A servo motor with a 70 h7 pilot and four M6 screws on a 90 mm circle, at 45 degrees to the axes, mounts on this plate at the rear of a robot reducer. Counted from the motor's face, a coupling turns inside it, 41 mm across from 4 to 15 mm and 34 mm up to 19, then a 47 mm ball bearing from 19 to 28 mm that must float endwise; at 20 mm the plate rests on an adapter with a 60 H6 bore 8.3 mm deep and four M6 threads on a 104 mm circle, on the axes. Everything passes through a 125 mm opening, a hex key must reach a clamp screw at 9.5 mm height, 13.5 mm beside the axis, through a way that can be plugged, torque is 6.9 N m at most, weight matters, and other motors will follow in small lots after these 12,000 a year.

What matters most is that motor and bearing share one axis. So one piece holds both, and the pilot bore, the bearing seat and the spigot are finished in one chucking. The pilot bore is 70.05 mm, a little loose, and lets the motor centre itself on the clamped coupling before its screws are tightened. The bearing seat is 47.025 mm, so the ring can slide. The spigot is 59.99 mm and fits the adapter closely.

The plate is 122 mm across, which passes the opening, and 20 mm thick. That leaves room for motor threads 12 mm deep and for counterbores of 7 mm that sink the plate's own screw heads. A 43 mm bore clears the coupling by 1 mm a side.

A 6.8 mm hole from the rim leads to the clamp screw, with an M8 thread at its outer end for a plug. Turned 6061 bar keeps the plate light, and another motor means only another program.

The part in CadQuery (millimetres):

```python
"""Motor plate. It holds both the motor and the input bearing, so no joint lies between their seats."""

import cadquery as cq

BALL_OD = 47
BALL_W = 9
BALL_HOUSING = BALL_OD + 0.025
M6 = (6, 1, 6.6, 11)
M8 = (8, 1.25, 9, 14)
BREAK = 0.3
LEAD_IN = 0.5
SPIGOT_PLAY = 0.01
HUB_H = 11
COLLAR_TOP = 15
CLAMP_R = 13.5
CLAMP_Z = HUB_H / 2
PLATE_D = 122
PLATE_H = 20
SOCKET_D = 60
PLATE_BORE = 43
PILOT_D, PILOT_DEPTH, MOTOR_CIRCLE, MOTOR_THREAD = 70, 4, 90, 12  # 80-frame servo motor, pilot 70 h7, 4 x M6 on 90
PILOT_FIT = PILOT_D + 0.05  # F7: the motor centres itself on the clamped coupling before its screws are tightened
PLATE_CIRCLE = 104
PLATE_SINK = 7
KEYHOLE_D, KEYHOLE_SPOT, KEYHOLE_FACE, KEYHOLE_THREAD = 6.8, 11, 57, 9  # way for the clamp screw's key
Z_COUPLING = PILOT_DEPTH
Z_BALL = Z_COUPLING + COLLAR_TOP
Z_KEYHOLE = Z_COUPLING + CLAMP_Z
PLATE_TOP = Z_BALL + BALL_W

PLATE_OUTSIDE = [
    (PLATE_D / 2 - LEAD_IN, 0),
    (PLATE_D / 2, LEAD_IN),
    (PLATE_D / 2, PLATE_H - BREAK),
    (PLATE_D / 2 - BREAK, PLATE_H),
    ((SOCKET_D - SPIGOT_PLAY) / 2, PLATE_H),
    ((SOCKET_D - SPIGOT_PLAY) / 2, PLATE_TOP - LEAD_IN),
    ((SOCKET_D - SPIGOT_PLAY) / 2 - LEAD_IN, PLATE_TOP),
]
PLATE_INSIDE = [
    (PILOT_FIT / 2 + LEAD_IN, 0),
    (PILOT_FIT / 2, LEAD_IN),
    (PILOT_FIT / 2, PILOT_DEPTH),
    (PLATE_BORE / 2 + LEAD_IN, PILOT_DEPTH),
    (PLATE_BORE / 2, PILOT_DEPTH + LEAD_IN),
    (PLATE_BORE / 2, Z_BALL - BREAK),
    (PLATE_BORE / 2 + BREAK, Z_BALL),
    (BALL_HOUSING / 2, Z_BALL),
    (BALL_HOUSING / 2, PLATE_TOP - LEAD_IN),
    (BALL_HOUSING / 2 + LEAD_IN, PLATE_TOP),
]

plate = (
    cq.Workplane("XZ")
    .polyline(PLATE_OUTSIDE + PLATE_INSIDE[::-1])
    .close()
    .revolve(360, (0, 0, 0), (0, 1, 0))
)

# Motor face
plate = (
    plate.faces("<Z")
    .workplane(origin=(0, 0, 0))
    .polarArray(MOTOR_CIRCLE / 2, 45, 360, 4)
    .cskHole(M6[0], M6[0] + 2 * BREAK, 90, MOTOR_THREAD + 2 * M6[1])
    .faces("<Z")
    .workplane(origin=(0, 0, 0))
    .polarArray(PLATE_CIRCLE / 2, 0, 360, 4)
    .cboreHole(M6[2], M6[3], PLATE_SINK)
)

# Way for the key to the clamp screw, tapped for a plug
keyway = cq.Plane(origin=(CLAMP_R, PLATE_D / 2, Z_KEYHOLE), xDir=(1, 0, 0), normal=(0, 1, 0))
spot_depth = PLATE_D / 2 - KEYHOLE_FACE
plate = (
    plate.cut(cq.Workplane(keyway).circle(KEYHOLE_SPOT / 2).extrude(-spot_depth))
    .cut(cq.Workplane(keyway).circle(M8[0] / 2).extrude(-(spot_depth + KEYHOLE_THREAD)))
    .cut(cq.Workplane(keyway).circle(KEYHOLE_D / 2).extrude(-PLATE_D / 2))
)

result = plate
```
